Seal the joint between a robot arm's cast base and the connector box bolted to it. Both faces are flat and milled. The box's is 130 mm wide and 120 high, with corners of radius 8; the base's is no smaller.

From the middle of the face: four M5 screws at (±57, ±52), each with a steel washer Ø10 × 1 between the faces, which sets the gap at 1 mm. The base's window is 96 wide and 92 high, centred. The box's hollow is 94 wide and reaches from 38 below the middle to 50 above it. Cables and an air hose pass through, and nothing may hang into their way.

The joint must hold to IP67, with oil mist and cleaning water outside. The box comes off for cable repairs. We need 1,200 a year.

The washers fix the gap at 1 mm, so I choose sheet rubber 1.2 mm thick and get a squeeze of 17 %. That is the nominal value, and alone it doesn't secure IP67: an M5 washer may be 0.9 to 1.1 mm thick and common sheet varies by about 0.2 mm, so a 1.0 mm sheet between 1.1 mm washers leaves 0.1 mm open. Both sides of the gasket therefore get a 1 mm bead of silicone flange sealant, run unbroken between the window and the four holes and kept off the washers. The box is screwed down while the beads are wet, so that they fill even that gap; gasket and sealant are renewed whenever the box has been off. The beads are laid on at assembly and aren't drawn. NBR stands the oil mist. A flat shape in this number is cut on a steel-rule die, which costs little; a moulded profile would need a tool and a groove in one of the faces.

Outside, the gasket follows the box, 130 × 120 with 8 mm corners. Its window is 102 × 100. That keeps the rubber out of the base's window and just level with the top of the box's hollow, 50 mm above the middle. The sealing strip is 14 mm wide at the sides and 10 mm above and below.

Four 10 mm holes fit round the washers and hold them in place during assembly. Each leaves 3 mm of rubber toward the outside and about 4 mm toward the window.

The part in build123d (millimetres):

```python
"""Box gasket."""

from build123d import *

def chamfered(corners):
    """A half section's corners (d, z) or (d, z, chamfer) as points (r, z)."""
    spots, points = [Vector(c[0] / 2, c[1]) for c in corners], []
    for k, corner in enumerate(corners):
        size = corner[2] if len(corner) > 2 else 0
        around = (spots[k - 1], spots[(k + 1) % len(spots)])
        points += [spots[k] + (other - spots[k]).normalized() * size for other in around] if size else [spots[k]]
    return [(p.X, p.Y) for k, p in enumerate(points) if (p - points[k - 1]).length > 1e-6]


def half_section(corners):
    with BuildSketch(Plane.XZ, mode=Mode.PRIVATE) as sketch:
        with BuildLine():
            Polyline(*chamfered(corners), close=True)
        make_face()
    return sketch.sketch


def tube_section(bore, outside, low, high, edge=0):
    return [(bore, high, edge * bool(bore)), (outside, high, edge), (outside, low, edge), (bore, low, edge * bool(bore))]


def turned(corners):
    with BuildPart(mode=Mode.PRIVATE) as body:
        revolve(half_section(corners), Axis.Z)
    return body.part


def hole_section(row):
    point = lambda d, z: [(d, z), (0, z - 0.3 * d)]
    if row.kind == "sink":
        return [(0, 0), (row.d, 0), (0, -row.d / 2)]
    if row.through or row.kind == "flat":
        return tube_section(0, row.d, -row.depth, 0)
    if row.kind == "drill":
        return [(0, 0), (row.d, 0), *point(row.d, -row.depth)]
    core, further = (row.core, 2.5 * row.pitch) if row.kind == "tap" else (round(row.d - 0.2, 1), 1)
    return [(0, 0), (row.d, 0), (row.d, -row.depth), (core, -row.depth), *point(core, -row.depth - further)]


def drilled(rows):
    return [place * form for row in rows for form in [turned(hole_section(row)).solid()] for place in row.places]


BOX_RUBBER, BOX_STOP = 1.2, (5.3, 10)  # a washer round each screw stops the box when its gasket is squeezed to 1 mm
BOX_WIDTH = 130
BOX_HEIGHT = 120
BOX_WINDOW = (96, 92)
BOX_SCREWS = [(x, y) for x in (-57, 57) for y in (-52, 52)]
SOCKET_AT = (0, -17)
SOCKET_CUTOUT = (82, 35)
BOX_HOLLOW = ((0, 6), 94, 88)  # it leaves the box solid behind the earth screw, whose hole is blind


def box_outlines():
    """Outside, hollow and the socket's cut-out, each as (centre, width, height, corner radius)."""
    return ((0, 0), BOX_WIDTH, BOX_HEIGHT, 8), (*BOX_HOLLOW, 8), (SOCKET_AT, *SOCKET_CUTOUT, 6)


def rounded_rectangle(centre, width, height, radius):
    with BuildSketch(mode=Mode.PRIVATE) as sketch, Locations(centre):
        RectangleRounded(width, height, radius)
    return sketch.sketch


def box_gasket_outline():
    with BuildSketch(mode=Mode.PRIVATE) as outline:
        add(rounded_rectangle(*box_outlines()[0]))
        RectangleRounded(BOX_WINDOW[0] + 6, BOX_WINDOW[1] + 8, 8, mode=Mode.SUBTRACT)
        with Locations(*BOX_SCREWS):
            Circle(BOX_STOP[1] / 2, mode=Mode.SUBTRACT)
    return outline.sketch


outline = box_gasket_outline()
thickness = BOX_RUBBER  # both sides get a bead of flange sealant at assembly, which isn't drawn
rows = ()

with BuildPart() as piece:
    extrude(outline, thickness, dir=(0, 0, 1))
    if rows:
        add(drilled(rows), mode=Mode.SUBTRACT)

result = piece.part
```
